Two of these parts stand on a soccer robot's deck and carry the pivot of its kicking lever between them. 12 are needed a year.

Datum: deck top, at the part's own dowel; x forward, y across.
- Deck: M5 screws from below at x = ±5.5 mm, and a 3.03 mm dowel hole at the datum.
- Pivot pin: 8 mm, along y, 185 mm up. It must neither turn nor slide.
- The lever and its bushes are 32 mm wide. The two datums lie 42.2 mm apart.
- Spring seat: its flat front face stands at x = -10, with M4 threads 110 and 126 mm up and a projecting 3 mm dowel 118 mm up. Screws come from the front.
- Missed kick: each part takes 860 N upward at the pin and a fore-and-aft moment of 31 N m from the seat, down to the deck.
- The lever must swing freely after the part has been removed and refitted.

What matters here is a pivot that returns to the same place and a section that survives a missed kick. Flat bar of 6061-T6, 20 x 10 mm, already has the four long faces I need. It is sawn slightly over length and milled to 198 mm, with the foot square to those faces: 0.1 mm out of square over the foot's 10 mm would move the pivot 1.9 mm sideways. After that only holes remain.

The 20 mm side lies fore and aft, along the bending. The weakest section is at the lower seat screw, where a 4.5 mm hole leaves 5.5 mm of thickness: 31,000 / (5.5 x 20² / 6) = 85 MPa, well within this alloy.

With 10 mm thickness, the inner faces stand 32.2 mm apart and leave the lever 0.2 mm of side play. The pin's hole is reamed to 8.03 mm, and an M4 set screw from the top locks the pin.

A dowel is pressed into the foot and slips into the deck. The seat's dowel slips into a reamed hole in the rear face. There is also a 5 mm cross hole 150 mm up.

CAD program (CadQuery, mm):

```python
"""Kicker post."""

import cadquery as cq

DECK_Z = 100
PIVOT_Z = 285
KICK_POST_W = 20
KICK_POST_T = 10
KICK_POST_TOP = 298
KICK_POST_SCREW = 5.5
KICK_POST_EYE = (-4, 250)
DOWEL = 3
DOWEL_L = 12
TIGHT, SLIP, EASE = -0.02, 0.03, 0.4  # the holes that a dowel is pressed into and slips into, and their lead-in
SEAT_Z = 205
SEAT_SCREW_Z = (5, 21)
LEVER_PIN = 8
PITCH = {3: 0.5, 4: 0.7, 5: 0.8, 6: 1, 8: 1.25}
TAP_DRILL = {3: 2.5, 4: 3.3, 5: 4.2, 6: 5, 8: 6.8}
CLEAR = {3: 3.4, 4: 4.5, 5: 5.5, 6: 6.6}
POINT = 0.3  # height of a drill's point, in diameters


def spun(points):
    """A round piece about z, from its half section (radius, z)."""
    return cq.Workplane("XZ").polyline(points).close().revolve(360, (0, 0, 0), (0, 1, 0))


def reamed(d, t):
    """What a reamed blind hole takes away, from the origin up."""
    r, mouth, depth = d / 2, round(d + 2 * EASE, 1) / 2, t + 1.5
    return spun([(0, 0), (mouth, 0), (r, mouth - r), (r, depth), (0, depth + d * POINT)])


def tapped(size, depth):
    """What a tapped blind hole takes away, from the origin up."""
    d, end = TAP_DRILL[size], depth + 3 * PITCH[size]
    return spun([(0, 0), (size / 2, 0), (size / 2, depth), (d / 2, depth), (d / 2, end), (0, end + d * POINT)])


SIDES = (-1, 1)  # rear, front
SEAT_DOWEL_Z = sum(SEAT_SCREW_Z) / 2
PIVOT_D = LEVER_PIN + SLIP

rear_face = cq.Workplane("XZ", origin=(0, -KICK_POST_T / 2, 0))
seat_face = cq.Workplane("YZ", origin=(KICK_POST_W / 2, 0, 0))

post = (
    cq.Workplane("XY")
    .box(KICK_POST_W, KICK_POST_T, KICK_POST_TOP - DECK_Z, centered=(True, True, False))
    # pivot
    .copyWorkplane(rear_face)
    .pushPoints([(0, PIVOT_Z - DECK_Z)])
    .cskHole(PIVOT_D, round(PIVOT_D + 2 * EASE, 1), 90)
    # eye
    .copyWorkplane(rear_face)
    .pushPoints([(KICK_POST_EYE[0], KICK_POST_EYE[1] - DECK_Z)])
    .hole(5)
    # seat
    .copyWorkplane(seat_face)
    .pushPoints([(0, SEAT_Z + z - DECK_Z) for z in SEAT_SCREW_Z])
    .hole(CLEAR[4])
)

# lock
post = post.cut(tapped(4, 11).rotate((0, 0, 0), (1, 0, 0), 180).translate((0, 0, KICK_POST_TOP - DECK_Z)))

# deck
for s in SIDES:
    post = post.cut(tapped(5, 14).translate((s * KICK_POST_SCREW, 0, 0)))

# dowel
post = post.cut(reamed(DOWEL + TIGHT, DOWEL_L / 2))
post = post.cut(
    reamed(DOWEL + SLIP, DOWEL_L / 2)
    .rotate((0, 0, 0), (0, 1, 0), 90)
    .translate((-KICK_POST_W / 2, 0, SEAT_Z + SEAT_DOWEL_Z - DECK_Z))
)

result = post
```
